In a coiling machine for heavy spring wire, a crank pin drives a tool slide through a sliding block, and this part is the bearing between pin and block. Measured from the crank disc's face, the pin is 39.95 mm in diameter and 46 mm long with a 1.5 mm fillet at its root, and the block has a 44 H7 bore from 0.1 to 45 mm; oil enters through a 5 mm hole in one flank, 17 mm up, and must also reach the same hole in the opposite flank. The pin turns at 150 rpm and can press with 88 kN at the cut (1580 N m of motor peak on an 18 mm lever), and 80 bearings are needed a year.

The bearing has to carry 88 kN on a 40 mm pin and pass oil across the block. I turn it from aluminium bronze tube, outside and bore in one chucking so that they run true.

The outside is 44.07 mm, a press fit in the 44 mm bore. Pressing closes the bush, so its bore is sized to 40 mm afterwards, 0.05 mm over the pin. It starts 2 mm from the disc, clear of the pin's 1.5 mm fillet, and ends flush with the block, which makes it 43 mm long.

A groove 8 mm wide and 0.7 mm deep runs round the outside over the block's oil holes. It feeds the two 5 mm holes in the bush however the bush is turned when pressed in, and leads oil on to the far flank. The groove and the end chamfers leave 34 mm of backed length: 88 000/(40 × 34) = 65 N/mm².

The model, in OpenSCAD:

```openscad
// Pin bush. The crank disc's face lies at z = 28, and the pin points to +z.

$fn = 96;

OIL_WAY = 4;
OIL_GROOVE = [5, 1];
PIN_D = 40;
PIN_BUSH_D = 44;
DISC_D = 95;
DIE_BLOCK = [60, 52];
YOKE_Z = [30, 60, 75];
YOKE_OIL_Z = (YOKE_Z[0] + YOKE_Z[1]) / 2;

PIN_END = YOKE_Z[2] - 1;
DIE_END = PIN_END - 1;

// A ring from z = start to z = end, with a chamfer on each of its edges.
module lathed(start, end, d, bore, edge) {
    ro = d / 2;
    ri = bore / 2;
    rotate_extrude()
        polygon([
            [ri + edge, start], [ro - edge, start],
            [ro, start + edge], [ro, end - edge],
            [ro - edge, end], [ri + edge, end],
            [ri, end - edge], [ri, start + edge]
        ]);
}

// Two opposite holes that lead the oil from the groove to the crank pin
module pin_oil_hole() {
    translate([0, 0, YOKE_OIL_Z])
        rotate([90, 0, 0])
            cylinder(d = OIL_GROOVE[0], h = DIE_BLOCK[1], center = true);
}

module oil_way() {
    rotate_extrude()
        translate([(PIN_BUSH_D - 1.4) / 2, YOKE_OIL_Z - OIL_WAY])
            square([(DISC_D - PIN_BUSH_D + 1.4) / 2, 2 * OIL_WAY]);
}

difference() {
    lathed(YOKE_Z[0], DIE_END, d = PIN_BUSH_D + 0.07, bore = PIN_D, edge = 0.5);  // t7 outside; its bore is sized after pressing
    oil_way();
    pin_oil_hole();
}
```
